- Joins a drone's arm to its hub and lets it fold 82° down by hand, locked at both ends.
- Datum: the level pivot axis. The arm's axis runs 14 mm above it; x points outward.
- Pivot: a 6 mm pin in two bushes that need 8 mm holes and have 1 mm flanges, in a hub fork 38.2 mm wide.
- Arm: a 30 mm tube starting at x = 14.
- Cables: a 14 mm bush, 12.5 mm above the pivot, from x = -7.5 to 14.
- Hub stop: a face square to the arm at x = -7.5, 25 mm wide, from 28 mm above the pivot upward.
- Lock: a sprung pin parallel to the pivot, 28 mm from it, 117° up from the outward direction; 5.5 mm waist, 8 mm cone with 5° sides.
- Load: 100 N upward at x = 398. Wet outdoors.
- 300 a year.

The load makes 100 N x 398 mm = 40 N·m. The root meets the hub's stop about 30 mm above the pivot, with 1.3 kN. The socket is milled from 7075-T6, since the metal round the tube and the bush holes is only 1 to 3 mm thick in places.

The tongue is 36 mm wide, which leaves 1.1 mm a side for the bush flanges. Behind it stand two 5 mm sectors, with the cables between them. The lock pin's waist runs in a 5.9 mm arc slot, whose end stops the fold. The flight seat lies 0.24 mm ahead of the pin, so the cone pulls the root on to the stop without play.

The tube sits in a 30.1 mm bore up to x = 58. A saw cut below and one M3 screw clamp it. Two M3 holes in the flanks take short locating screws, so no bolt crosses the cables.

The part in CadQuery (millimetres):

```python
"""Arm socket. The origin lies on the arm's axis, 14 mm above the pivot."""

import math
import cadquery as cq

M3_CLEAR = 3.4
LEAD_IN = 0.5
FOLD = 82
PIVOT_DROP = 14
ROOT_X, TONGUE_X, COLLAR_X, SOCKET_END = -7.5, 14, 34, 58  # along the arm, from the pivot
TONGUE_W, KNUCKLE, TONGUE_POCKET, TONGUE_POCKET_AT = 36, 7, (16, 10), (3.5, 5)
SLEEVE_R, KEEL_W, KEEL_Z, COLLAR_SEAM = 18.5, 12, -25, 0.5
SLIT, SAW_D, SAW_AT = 1.5, 40, (34, -33)
ARM_BOLT_X, PINCH_AT, PINCH_SEAT, PINCH_BORE = 28, (50, -20.5), 5, 6.5
LEAD_BORE = 14
LEAD_Z = -1.5
BUSH_D = 8
LOCK_SWING = 28
LOCK_ANGLE = 117
LOCK_D = 8
LOCK_WAIST = 5.5
SEAT_DRAW, FOLDED_SEAT = 0.24, (7.6, 2.5)  # the flight seat lies ahead of the pin, so that the cone draws the socket on to the hub's stop
SECTOR_T, SECTOR_END_R, SECTOR_SLOT, SECTOR_HOLE, SECTOR_HOLE_AT = 5, 7, 5.9, 12, (16, 165)
TUBE_D = 30
TUBE_PLAY = 0.1
SIDES = (1, -1)


def polar(radius, angle):
    return radius * math.cos(math.radians(angle)), radius * math.sin(math.radians(angle))


def about_pivot(radius, angle):
    """A place (x, z) on the arm."""
    x, z = polar(radius, angle)
    return x, z - PIVOT_DROP


def bore(start, way, d, length):
    """A round cutter, from a point along a direction."""
    return cq.Workplane(cq.Plane(origin=start, normal=way)).circle(d / 2).extrude(length)


def lead_in(mouth, way, d, size=LEAD_IN):
    return cq.Solid.makeCone(d / 2 + size, d / 2, size, cq.Vector(mouth), cq.Vector(way))


def hole_at(point, d):
    return cq.Workplane("XZ").pushPoints([point]).circle(d / 2).extrude(TONGUE_W / 2, both=True)


def sleeve_section(x):
    """Round above, with a keel below for the pinch screw and a flat on each side for an arm bolt."""
    touch = math.degrees(math.atan2(KEEL_Z, KEEL_W / 2) + math.acos(SLEEVE_R / math.hypot(KEEL_W / 2, KEEL_Z)))
    flat = math.degrees(math.acos(TONGUE_W / 2 / SLEEVE_R))
    y, z = polar(SLEEVE_R, touch)
    flat_y, flat_z = polar(SLEEVE_R, flat)
    mid_y, mid_z = polar(SLEEVE_R, (touch - flat) / 2)
    return (
        cq.Workplane("YZ", origin=(x, 0, 0))
        .moveTo(-KEEL_W / 2, KEEL_Z)
        .lineTo(KEEL_W / 2, KEEL_Z)
        .lineTo(y, z)
        .threePointArc((mid_y, mid_z), (flat_y, -flat_z))
        .lineTo(flat_y, flat_z)
        .threePointArc((0, SLEEVE_R), (-flat_y, flat_z))
        .lineTo(-flat_y, -flat_z)
        .threePointArc((-mid_y, mid_z), (-y, z))
        .close()
    )


SECTOR_R, SECTOR_END = LOCK_SWING + SECTOR_END_R, LOCK_ANGLE + FOLD
FLIGHT_SEAT_AT, FOLDED_SEAT_AT = about_pivot(LOCK_SWING, LOCK_ANGLE - math.degrees(SEAT_DRAW / LOCK_SWING)), about_pivot(LOCK_SWING, SECTOR_END)
HOLLOW_RISE = -PIVOT_DROP - KNUCKLE - FOLDED_SEAT_AT[1]
HOLLOW_R = (FOLDED_SEAT_AT[0] ** 2 + HOLLOW_RISE ** 2 - SECTOR_END_R ** 2) / (2 * (SECTOR_END_R + HOLLOW_RISE))
HOLLOW_AT = (0, -PIVOT_DROP - KNUCKLE - HOLLOW_R)
HOLLOW_WAY = (cq.Vector(HOLLOW_AT) - cq.Vector(FOLDED_SEAT_AT)).normalized()


def tongue_outline():
    """The tongue with the lock's sector behind it, seen from the flank."""
    top = 180 - math.degrees(math.asin((SLEEVE_R + PIVOT_DROP) / SECTOR_R))
    end = cq.Vector(FOLDED_SEAT_AT) + HOLLOW_WAY * SECTOR_END_R
    return (
        cq.Workplane("XZ")
        .moveTo(*about_pivot(SECTOR_R, top))
        .threePointArc(about_pivot(SECTOR_R, (top + SECTOR_END) / 2), about_pivot(SECTOR_R, SECTOR_END))
        .tangentArcPoint((end.x, end.y), relative=False)
        .lineTo(TONGUE_X, KEEL_Z)
        .lineTo(TONGUE_X, SLEEVE_R)
        .close()
    )


def sector_slot():
    """The lock pin's waist runs here; the slot's end stops the fold."""
    end = SECTOR_END - math.degrees((SECTOR_SLOT - LOCK_WAIST) / 2 / LOCK_SWING)
    middle = (LOCK_ANGLE + end) / 2
    inner, outer = LOCK_SWING - SECTOR_SLOT / 2, LOCK_SWING + SECTOR_SLOT / 2
    return (
        cq.Workplane("XZ")
        .moveTo(*about_pivot(outer, LOCK_ANGLE))
        .threePointArc(about_pivot(outer, middle), about_pivot(outer, end))
        .tangentArcPoint(about_pivot(inner, end), relative=False)
        .threePointArc(about_pivot(inner, middle), about_pivot(inner, LOCK_ANGLE))
        .tangentArcPoint(about_pivot(outer, LOCK_ANGLE), relative=False)
        .close()
    )


part = (
    tongue_outline().extrude(TONGUE_W / 2, both=True)
    .cut(sector_slot().extrude(TONGUE_W / 2, both=True))
    .cut(hole_at(FLIGHT_SEAT_AT, LOCK_D))
    .cut(hole_at(about_pivot(*SECTOR_HOLE_AT), SECTOR_HOLE))
    .cut(hole_at((0, -PIVOT_DROP), BUSH_D))
)

# the leads pass between the two sectors
part = part.cut(
    cq.Workplane("XY", origin=(ROOT_X - SECTOR_R, 0, 0))
    .box(SECTOR_R, TONGUE_W - 2 * SECTOR_T, 2 * SECTOR_R, centered=(False, True, True))
)

part = part.union(sleeve_section(TONGUE_X).extrude(SOCKET_END - TONGUE_X))
part = part.cut(bore((HOLLOW_AT[0], TONGUE_W, HOLLOW_AT[1]), (0, -1, 0), 2 * HOLLOW_R, 2 * TONGUE_W))

# the seam behind the collar
seam = (
    cq.Workplane("YZ", origin=(COLLAR_X, 0, 0))
    .circle(2 * SLEEVE_R)
    .extrude(SLIT)
    .cut(sleeve_section(COLLAR_X).offset2D(-COLLAR_SEAM).extrude(SLIT))
)
part = part.cut(seam)

part = (
    part.cut(bore((TONGUE_X, 0, 0), (1, 0, 0), TUBE_D + TUBE_PLAY, SOCKET_END))
    .cut(lead_in((SOCKET_END, 0, 0), (-1, 0, 0), TUBE_D + TUBE_PLAY))
    .cut(bore((ROOT_X, 0, LEAD_Z), (1, 0, 0), LEAD_BORE, TONGUE_X - ROOT_X))
    .cut(bore((ARM_BOLT_X, TONGUE_W / 2, 0), (0, -1, 0), 3, TONGUE_W))
)
for side in SIDES:
    for (x, z), size in ((FOLDED_SEAT_AT, FOLDED_SEAT), (TONGUE_POCKET_AT, TONGUE_POCKET)):
        part = part.cut(bore((x, side * TONGUE_W / 2, z), (0, -side, 0), *size))

x, z = PINCH_AT
part = (
    part.cut(bore((x, PINCH_SEAT, z), (0, 1, 0), PINCH_BORE, TONGUE_W))
    .cut(bore((x, 0, z), (0, 1, 0), M3_CLEAR, TONGUE_W))
    .cut(bore((x, 0, z), (0, -1, 0), 3, TONGUE_W))
)

# the clamp's saw cut
result = part.cut(
    cq.Workplane("XZ")
    .center(SAW_AT[0] + SAW_D / 2, SAW_AT[1])
    .slot2D(2 * SAW_D, SAW_D)
    .extrude(SLIT / 2, both=True)
)
```
